Three insulated cores, each 1.3 mm across and side by side at 2.0 mm pitch, leave a servo that must pass IP67. Design what seals them in the case wall and takes the tugs on the lead.

The opening is an oval, 7.0 mm wide and 2.2 mm high, through a wall 2.4 mm thick. Inside, the case floor is level with the oval's lower edge, so nothing can hook behind the wall there; above the oval there is room. Outside, the wall is flat for at least 9 mm of width, and the part may stand out by up to 4 mm.

It is pushed in from outside, already threaded on the lead, and adhesive may be used. Service is from -10 to 50 °C. We build 50,000 servos a year with one each.

The seal has to close on two surfaces, wall and cores, so a soft part squeezed on both is the simplest answer. Nitrile, pressed in a two-part mould, does it.

The waist is an oval 0.15 mm larger than the opening all round, 7.3 × 2.5 mm, and as long as the wall is thick. Three bores of 1.2 mm grip the 1.3 mm cores; bonding the cores in them makes the part take the lead's pull.

A flange 1 mm thick and 0.6 mm wider all round than the opening stops the part at the outer face. Beyond it, a tapered nose 2 mm long supports the cores where they bend. Flange and nose together stand out 3 mm.

Against being pulled out, the waist is glued into the opening. The joint is 16.5 mm round and 2.4 mm long, so 40 mm², and holds 40 N at only 1 MPa. A barb 2.6 mm wide catches 0.6 mm behind the wall and keeps the part in place while the glue sets. Alone it would fold: a tug of 10 N on its 1.6 mm² is 6 MPa, too much for soft nitrile. It is on the upper side only, because the floor blocks the lower. Its slope lets it push through, and it is soft enough to strip from the mould.

The model, in FreeCAD:

```python
"""Grommet. Along z, from the wall's inner face outward; its waist is squeezed in the outlet, and a barb catches behind the wall. In the case, -Y is up."""

import math
import FreeCAD as App
import Part
from FreeCAD import Vector

WIDTH = 19.8
LENGTH = 40.7
DRAFT, RIB_DRAFT = 0.5, 0.8  # on upright walls and ribs
LOWER_SEAM_Z, UPPER_SEAM_Z = 3.9, 23.8
LOWER_LIP_WIDTH, LOWER_LIP_STEP = 16.5, 0.35
LIP_H = 1.35
LIP_T = 0.9
LIP_PLAY = 0.1
FLOOR_T = 1.1
ROOM_W = LOWER_LIP_WIDTH + 2 * LIP_PLAY
ROOM_END_Y = (ROOM_W + LENGTH - WIDTH) / 2
BOARD_Z = LOWER_SEAM_Z + LOWER_LIP_STEP + LIP_H
CORE_PITCH = 2
OUTLET_W = 7
OUTLET_H = 2.2
OUTLET_Z = FLOOR_T + OUTLET_H / 2
GROMMET_SQUEEZE, GROMMET_RIM, GROMMET_FLANGE, GROMMET_NOSE, NOSE_TAPER = 0.15, 0.6, 1, 2, 5
GROMMET_BORE = 1.2  # the cores are bonded in it: it seals on them and takes their pull
BARB_W, BARB_H = 2.6, 0.7


def lean(height, draft=DRAFT):
    """What a drafted wall gives way over that height."""
    return height * math.tan(math.radians(draft))


OUTLET_IN_Y = ROOM_END_Y - LIP_PLAY - LIP_T - lean(BOARD_Z - OUTLET_Z, RIB_DRAFT)
OUTLET_OUT_Y = LENGTH / 2 - lean(UPPER_SEAM_Z - LOWER_SEAM_Z)
OUTLET_WALL = OUTLET_OUT_Y - OUTLET_IN_Y
END_X = (OUTLET_W - OUTLET_H) / 2  # centre of the outlet's round ends


def slot(z, grow, height):
    """The outlet's outline, grown all round, as an upright block."""
    r = OUTLET_H / 2 + grow
    a, b = Vector(-END_X, -r, z), Vector(END_X, -r, z)
    c, d = Vector(END_X, r, z), Vector(-END_X, r, z)
    outline = Part.Wire([
        Part.LineSegment(a, b).toShape(),
        Part.Arc(b, Vector(END_X + r, 0, z), c).toShape(),
        Part.LineSegment(c, d).toShape(),
        Part.Arc(d, Vector(-END_X - r, 0, z), a).toShape(),
    ])
    return Part.Face(outline).extrude(Vector(0, 0, height))


waist = slot(0, GROMMET_SQUEEZE, OUTLET_WALL)
flange = slot(OUTLET_WALL, GROMMET_RIM, GROMMET_FLANGE)

# tapered nose: a middle block between two half cones
nose_z = OUTLET_WALL + GROMMET_FLANGE
top_z = nose_z + GROMMET_NOSE
nose_r = OUTLET_H / 2 + GROMMET_SQUEEZE
tip_r = nose_r - lean(GROMMET_NOSE, NOSE_TAPER)
nose_section = Part.makePolygon([
    Vector(-END_X, -nose_r, nose_z),
    Vector(-END_X, nose_r, nose_z),
    Vector(-END_X, tip_r, top_z),
    Vector(-END_X, -tip_r, top_z),
    Vector(-END_X, -nose_r, nose_z),
])
nose = Part.Face(nose_section).extrude(Vector(2 * END_X, 0, 0))
end_base = Vector(END_X, 0, nose_z)
nose_end = Part.makeCone(nose_r, tip_r, GROMMET_NOSE, end_base, Vector(0, 0, 1), 180)
nose_end.rotate(end_base, Vector(0, 0, 1), -90)
other_end = nose_end.rotated(Vector(0, 0, 0), Vector(0, 0, 1), 180)
nose = nose.multiFuse([nose_end, other_end]).removeSplitter()

barb_section = Part.makePolygon([
    Vector(-BARB_W / 2, OUTLET_H / 2, 0),
    Vector(-BARB_W / 2, -OUTLET_H / 2 - GROMMET_RIM, 0),
    Vector(-BARB_W / 2, -OUTLET_H / 2, -BARB_H),
    Vector(-BARB_W / 2, OUTLET_H / 2, -BARB_H),
    Vector(-BARB_W / 2, OUTLET_H / 2, 0),
])
barb = Part.Face(barb_section).extrude(Vector(BARB_W, 0, 0))

grommet = waist.multiFuse([flange, nose, barb]).removeSplitter()
for x in (-CORE_PITCH, 0, CORE_PITCH):
    grommet = grommet.cut(Part.makeCylinder(GROMMET_BORE / 2, BARB_H + top_z, Vector(x, 0, -BARB_H)))

result = grommet
Part.show(result)
```
